Left half shell for one pole of a fused switch; four per switch, 40,000 a year. In mm: x right from the pole's middle, y back and z up from the cross shaft.

Right half from x 0; next pole from x -16.

Inside lie an NH000 fuse (78.5 × 21, 53 deep, drawn forward) in jaws, or a neutral link, two 11.6 × 2.5 terminal straps, 15 wide cages at z ±51 with cables from above and below, and 0.8 arc plates.

A contact carrier slides 6.55 along y on 2.4 tongues at z ±26.5. An 11.3 cam hub turns in the wall.

Steel tie rods, 4 thick: y -11, z ±41.5, in the right half's 6.7 sleeves, 10 long; and y 22.5, z 0.

Cover's 3.25 hinge hole: y -63.3, z 44.3. Its 8 wide latch hooks into the bottom wall, y -55.1 to -51.

A 6 × 3.8 interlock bar slides along x through the wall at y -54, z -43.4. Behind it a sprung blocker, 8 × 3 with a 10 wide head, slides 4 along y at z -45.25. A 3.4 opening spring pushes the carrier back from x -12.2, y 6.5, z 8.6.

Pegs: the right half's, 2.32 thick, at y -42, z 44.3 and y -29.2, z -45; the next pole's, 3 thick, at y -5, z ±26.5. Shroud hooks, 1.8 thick, sit half in each pole at y -23 to -13, from z ±47 outward.

690 V, V-0. Arc gas leaves up and down, far from the next pole's.

The shell must insulate a pole and hold about twenty loose pieces in line. It is moulded in glass-filled PA6 V0 with a 2 mm outer wall.

Because the pole splits down its middle, ribs can rise from the side wall round jaws, straps and arc plates. The other half then shuts the pieces in without screws.

Two ribs make a 2.6 mm groove for each carrier tongue. The cam's hub turns in an 11.6 mm hole with a raised ring that lengthens the bearing. A 3 mm hinge pin for the cover is moulded on.

The upper and lower tie rods are steel and pass close to live terminals. Sockets of 6.9 mm, 10.3 deep, take the other half's sleeves, so a path along the seam to the rod must go round the overlap.

Gas vents lie behind the arc plates, in this half only, so those of neighbouring poles are 29 mm apart.

CAD program (CadQuery, mm):

```python
"""Pole shell left."""

import math
import cadquery as cq

DRAFT = 0.6
PITCH = 32
WALL = 2
HALF = PITCH / 2
INNER = HALF - WALL
FACE = -72
RIM = -60
BACK = 27.5
BAY_TOP, BAY_END, BODY_TOP, ROOF = 49, -19.5, 46.5, 44.4
TOWER_HALF, TOWER_TOP = 9, 58.5
TOWER = [(-12, 57.5), (-1, TOWER_TOP), (14, TOWER_TOP), (22, 55.5)]
FIN = [(-26, 45), (-25, 50.5), (-22.5, 53), (-11.5, 53), (-5, 45)]
HOOK = [(-23, 47), (-23, 49.5), (-20.5, 49.5), (-20.5, 54), (-18.5, 56.3), (-14, 57), (-13, 55), (-15.5, 53.6), (-15.5, 49.5), (-13, 49.5), (-13, 47)]
HOOK_T = 1.8
VENT_W = 2
VENTS = [(3.4, -55, -33), (3.4, -29, -22.5), (7.5, -55, -44), (7.5, -40, -22.5), (11.6, -55, -44), (11.6, -40, -22.5)]  # x, from y, to y
LOW_VENTS = [(7.5, -48.5, -22.5), (11.6, -48.5, -22.5)]
GAS_VENTS = [(10.5, 16), (18, 23.5)]  # behind the arc plates, on the left only, a whole pitch from the next phase's
CABLE_MOUTH = (12.8, 0.5, 14.2)  # wide, from y, to y
TIES = [(-11, 41.5), (-11, -41.5), (22.5, 0)]
TIE_BORE = 4.4
TIE_BOSS = 7.6
SLEEVE_L = 10
STACK_PEGS, STACK_HOLE_D = [(-5, 26.5), (-5, -26.5)], 3.15
BAY_PEGS, BAY_PEG_D = [(-42, 44.3), (-29.2, -45)], 2.2
BAR_T = 2.5
BAR_W = 11.6
LUG_W = 18
LUG_Z = (35.2, 38.6)
BRIDGE_Z = 26.5
JAW_T = 2
TAIL_W = 15
JAW_Y = -10.5
JAW_Z = 28.5
RISER_Z = 12
TAIL_END = 21.3
FLOOR = -14.4
ARC_T = 0.8
ARC_FROM = 7.1
ARC_TO = 15.7
ARC_PLATES = [(3.2, 1), (5.4, 1), (7.6, 1), (2.1, -1), (4.3, -1)]  # y, and the outer or inner break
CAGE_T = 1.5
CAGE_W = 15
CAGE_H = 9.6
TUNNEL = 9.6
TERMINAL_Y = 1.5
TERMINAL_Z = 51
TERMINAL_L = 12
CAGE_BACK = TERMINAL_Y + BAR_T + TUNNEL + CAGE_T
CAM_D = 11.6
DOWEL_Y = 15.25
CHEEK_OUT = 11.6
TONGUE_W = 2.4
WAIST = (DOWEL_Y - 2.75, DOWEL_Y + 3.6)
RIB_X, OPENER_Z, OPENER_Y = CHEEK_OUT + 0.2, 8.6, 6.5
OPENING_SPRING = dict(wire=0.4, outer=3.4, active_coils=18, free_length=22)
OPENER_X = INNER - 0.1 - OPENING_SPRING["outer"] / 2
POLE_RIBS = {  # how near the seam they end: from y, to y, from z, to z
    0: [(-9.4, -7.6, TAIL_END - 1.8, 39),  # behind the jaw
        (-BAR_T - 1.85, -BAR_T - 0.05, 32.7, ROOF + 1)],  # backs the terminal strap
    LUG_W / 2 - 1.8: [(-3, 1.7, LUG_Z[0] - 1.7, LUG_Z[0] - 0.05), (-3, 1.7, LUG_Z[1] + 0.05, LUG_Z[1] + 1.7), (0.05, 1.7, LUG_Z[0] - 1, LUG_Z[1] + 1)],  # round its lugs
    TAIL_W / 2 + 0.15: [(-13.2, -9.8, 16.4, 18), (-13.2, -9, JAW_Z - 3.4, JAW_Z - 1.8), (-7, -5.4, RISER_Z - 1.8, RISER_Z + 1.8)],  # ledges for the jaw
    OPENER_X - 1.6: [(OPENER_Y - 1.3, OPENER_Y, OPENER_Z - 1.4, OPENER_Z + 1.4)],  # seat of the opening spring
    RIB_X: [*[(-3, BACK - 1, BRIDGE_Z + s * (TONGUE_W / 2 + 0.1), BRIDGE_Z + s * (TONGUE_W / 2 + 2.1)) for s in (1, -1)],  # carrier groove
            *[(3, BACK - 1, OPENER_Z + s * 1.8, OPENER_Z + s * 3.3) for s in (1, -1)],  # channel of the opening spring
            (1.5, 9.8, BRIDGE_Z + ARC_FROM - 1.6, ROOF + 1), (0.6, OPENER_Y - 0.1, 6, BRIDGE_Z - ARC_FROM + 1.6)],  # combs for the arc plates
}
LOCK_BAR = (-57, -51, -45.3, -41.5)
NOTCH_Z = -43.5
HINGE, HINGE_D, EAR_R, LOW_EAR = (-63.3, 44.3), 3, 5.3, (-38.5, -29)
LATCH_W = 8
CATCH_Y = -55.1
NOSE_Y = LOCK_BAR[1] + 1
BLOCKER_L = 9.5
BLOCKER_HEAD = 2
BLOCKER_Y = NOSE_Y - 0.28
BLOCKER_TRAVEL = 4
BLOCKER_ROOM = 0.5
BLOCKER_SPRING = dict(wire=0.4, outer=3, active_coils=16, free_length=14.5, fitted_length=9)


def side(x):
    """A workplane whose axes are y and z."""
    return cq.Workplane("YZ", origin=(x, 0, 0))


def level(z):
    """A workplane whose axes are x and y."""
    return cq.Workplane("XY", origin=(0, 0, z))


def bar(plane, u0, u1, v0, v1, depth, r=0, draft=DRAFT):
    """Extrudes a rectangle, its corners rounded by r, its walls drawn in by the draft."""
    width, height = abs(u1 - u0), abs(v1 - v0)
    spot = plane.moveTo((u0 + u1) / 2, (v0 + v1) / 2)
    if r:
        profile = spot.placeSketch(cq.Sketch().rect(width, height).vertices().fillet(r).reset())
    else:
        profile = spot.rect(width, height)
    return profile.extrude(depth, taper=draft)


def and_below(part):
    """Completes an upper half."""
    return part.mirror("XY", union=True)


wall, seam, outside = side(-INNER), side(0), side(-HALF)

# the outside of the shell
tower = (
    bar(level(ROOF), -TOWER_HALF - 0.15, TOWER_HALF + 0.15, TOWER[0][0] - 0.15, TOWER[-1][0] + 0.15, 15)
    .intersect(
        side(-HALF)
        .polyline([(-13, ROOF), (-13, TOWER[0][1]), *TOWER[1:3], (23, TOWER[3][1]), (23, ROOF)])
        .close()
        .extrude(PITCH)
    )
    .edges("not <Z")
    .fillet(0.8)
    .cut(side(0).rect(200, 200).extrude(HALF))
)
fin = (  # fin beside the tower
    side(-HALF).polyline(FIN).close().extrude(2.5)
    .cut(bar(level(TOWER_TOP), 0.1 - INNER, 0, RIM, BACK, -15))
)
shell = and_below(tower.union(fin))
for way, draft in ((INNER, DRAFT), (-WALL, 0)):
    shell = (
        shell
        .union(bar(wall, RIM, BAY_END, -BAY_TOP, BAY_TOP, way, draft=draft))
        .union(bar(wall, RIM + 20, BACK, -BODY_TOP, BODY_TOP, way, draft=draft))
    )
shell = (  # ears that hold the cover
    shell
    .union(bar(wall, HINGE[0] - EAR_R, RIM + 6, HINGE[1] - EAR_R, BAY_TOP, -WALL, 4.6, 0))
    .union(bar(wall, FACE + 1.5, RIM + 4, *LOW_EAR, -WALL, 2, 0))
)

# bay and switch chamber, open at the front for the cover
shell = (
    shell
    .cut(bar(seam, RIM - 9, RIM + 2, 0, BAY_TOP + 1, -INNER))
    .cut(bar(seam, RIM - 9, BAY_END - WALL, WALL - BAY_TOP, BAY_TOP - WALL, -INNER))
    .cut(bar(seam, RIM + 20, BACK - WALL, -ROOF, ROOF, -INNER))
)

# a channel between the tails of the jaws, the pillar that each wraps round, the tie rod sleeves
spread = INNER * math.tan(math.radians(DRAFT))  # by which a hollow is wider at the seam than at the wall
channel = (
    bar(wall, JAW_Y + 0.05, 3, 1.05 - RISER_Z, RISER_Z - 1.05, INNER, 1.8)
    .intersect(bar(wall, JAW_Y - 1, 0.9, -RISER_Z, RISER_Z, INNER))
    .cut(bar(seam, JAW_Y + 1.85 - spread, 4, 2.85 - RISER_Z - spread, RISER_Z - 2.85 + spread, -INNER, 0.6 + spread))
)
pillar = (
    bar(wall, JAW_Y + 0.05, -JAW_T - 0.05, RISER_Z + 1.05, TAIL_END - 0.3, INNER, 1.8)
    .cut(bar(seam, JAW_Y + 1.85 - spread, -JAW_T - 1.85 + spread, RISER_Z + 2.85 - spread, TAIL_END - 2.1 + spread, -INNER, 0.6 + spread))
)
ribs = pillar.union(wall.moveTo(*TIES[0]).circle(9 / 2).extrude(INNER, taper=DRAFT))
for top, places in POLE_RIBS.items():
    for place in places:
        ribs = ribs.union(bar(wall, *place, INNER - top))
shell = (
    shell
    .union(and_below(ribs))
    .union(channel)
    .union(bar(wall, FLOOR, JAW_Y - JAW_T - 0.05, 1 - JAW_Z, JAW_Z - 1, INNER))  # floor of the bay, the stop for the fuse
    .union(wall.moveTo(WAIST[1] + 0.25 + TIE_BOSS / 2, 0).circle(TIE_BOSS / 2).extrude(INNER, taper=DRAFT))
)

# slots for the arc plates
for y, way in ARC_PLATES:
    slot = bar(side(-RIB_X), y - 0.1, y + ARC_T + 0.1, BRIDGE_Z + way * (ARC_FROM - 0.1), BRIDGE_Z + way * (ARC_TO + 0.1), RIB_X - INNER, draft=0)
    shell = shell.cut(and_below(slot))

# pocket for the cage, and coring behind it
cage = bar(seam, TERMINAL_Y - TERMINAL_L - 0.2, CAGE_BACK + 0.2, TERMINAL_Z - CAGE_H / 2 - 0.2, TERMINAL_Z + CAGE_H / 2 + 0.2, -(CAGE_W / 2 + 0.2))
coring = bar(seam, CAGE_BACK + 1.9, 20.2, BODY_TOP + 1.5, 54.3, -(CAGE_W / 2 + 0.2), 0.6)
shell = shell.cut(and_below(cage)).cut(and_below(coring))

# slots for the straps
strap = bar(seam, TERMINAL_Y - 0.1, TERMINAL_Y + BAR_T + 0.1, ROOF - 0.3, BODY_TOP, -(BAR_W / 2 + 0.15))
lead_in = (
    seam.polyline([(TERMINAL_Y - 1.4, ROOF - 0.3), (TERMINAL_Y + 0.5, ROOF - 0.3), (TERMINAL_Y + 0.5, ROOF + 1.6)])
    .close()
    .extrude(-(BAR_W / 2 + 0.15), taper=DRAFT)
)
shell = shell.cut(and_below(strap)).cut(and_below(lead_in))

# a tunnel for the blocker, and a boss for the upper peg
shell = (
    shell
    .union(bar(wall, LOCK_BAR[1] + 0.3, BAY_PEGS[1][0] + 2.7, WALL - BAY_TOP - 0.5, NOTCH_Z + 1.4, INNER))
    .union(bar(wall, BAY_PEGS[0][0] - 1, BAY_PEGS[0][0] + 1, BAY_PEGS[0][1], BAY_TOP - 1, INNER))
    .union(wall.moveTo(*BAY_PEGS[0]).circle((BAY_PEG_D + 2.8) / 2).extrude(INNER, taper=DRAFT))
)
heel = BLOCKER_Y + BLOCKER_L
tunnel = [(LOCK_BAR[1], heel, LATCH_W / 2 + 0.15),
          (heel - BLOCKER_HEAD - BLOCKER_TRAVEL - 0.05, heel + BLOCKER_ROOM + 0.05, LATCH_W / 2 + 1.15),
          (heel, heel + BLOCKER_SPRING["fitted_length"], BLOCKER_SPRING["outer"] + 0.3)]
for y0, y1, deep in tunnel:  # the spring lies in the left shell
    shell = shell.cut(bar(seam, y0, y1, WALL - BAY_TOP, NOTCH_Z, -deep))

# a lead-in and a window for the cover's barb; a screwdriver lifts it from below
shell = (
    shell
    .cut(
        seam.polyline([(RIM - 1, 0.5 - BAY_TOP), (RIM + 3, 2.5 - BAY_TOP), (RIM - 1, 2.5 - BAY_TOP)])
        .close()
        .extrude(-(LATCH_W / 2 + 0.6), taper=DRAFT)
    )
    .cut(bar(seam, CATCH_Y - 0.2, LOCK_BAR[1], -BAY_TOP - 1, -BAY_TOP + WALL + 1, -(LATCH_W / 2 + 0.6)))
)

# round pegs crush the flats of square holes, and keep the bay shut
for y, z in BAY_PEGS:
    shell = shell.cut(bar(seam, y - BAY_PEG_D / 2, y + BAY_PEG_D / 2, z - BAY_PEG_D / 2, z + BAY_PEG_D / 2, -3, 0.5, 0))

# key holes, smaller than the terminal screws
shell = shell.cut(
    cq.Workplane("ZX", origin=(0, TOWER[0][0] - 1, 0))
    .pushPoints([(TERMINAL_Z, 0), (-TERMINAL_Z, 0)])
    .circle(5.6 / 2)
    .extrude(3, taper=15)
)

# cam bearing, hinge pin
shell = (
    shell
    .union(wall.moveTo(0, 0).circle((CAM_D + 3.6) / 2).extrude(2, taper=DRAFT))
    .union(wall.moveTo(*HINGE).circle(HINGE_D / 2).extrude(2, taper=DRAFT))
    .cut(outside.moveTo(0, 0).circle(CAM_D / 2).extrude(2 * WALL))
    .cut(bar(outside, LOCK_BAR[0] - 0.2, LOCK_BAR[1] + 0.2, LOCK_BAR[2] - 0.15, LOCK_BAR[3] + 0.15, 2 * WALL, draft=0))
)

# half the seat of a shroud hook
hook = (
    side(-HALF).polyline(HOOK).close().offset2D(0.1, "intersection").extrude(HOOK_T / 2 + 0.05)
    .union(bar(outside, HOOK[0][0] + 3, HOOK[-1][0] - 3, HOOK[0][1] - 0.7, HOOK[0][1], HOOK_T / 2 + 0.05, draft=0))  # clears its gate
)
shell = shell.cut(and_below(hook))

# the sleeves telescope, which keeps the rods far from the cages
shell = (
    shell
    .cut(seam.pushPoints(TIES[:2]).circle(6.9 / 2).extrude(-(SLEEVE_L + 0.3), taper=DRAFT))
    .cut(outside.pushPoints(STACK_PEGS).circle(STACK_HOLE_D / 2).extrude(WALL))
    .cut(outside.pushPoints(TIES).circle(TIE_BORE / 2).extrude(HALF + SLEEVE_L, taper=-DRAFT))
)

# air slots of the bay, gas vents of the arc chambers, cable mouths
for x, y0, y1 in VENTS:
    shell = shell.cut(bar(level(BAY_TOP + 0.5), -x - VENT_W / 2, -x + VENT_W / 2, y0, y1, -3, 0.6))
for x, y0, y1 in LOW_VENTS:
    shell = shell.cut(bar(level(-BAY_TOP - 0.5), -x - VENT_W / 2, -x + VENT_W / 2, y0, y1, 7.6, 0.6))
for y0, y1 in GAS_VENTS:
    shell = shell.cut(and_below(bar(level(ROOF - 0.2), 1 - INNER, -1 - TOWER_HALF, y0, y1, 3, 0.6, 0)))
shell = shell.cut(and_below(bar(level(TOWER_TOP), -CABLE_MOUTH[0] / 2, CABLE_MOUTH[0] / 2, *CABLE_MOUTH[1:], -2.6, 2, 10)))

result = shell
```
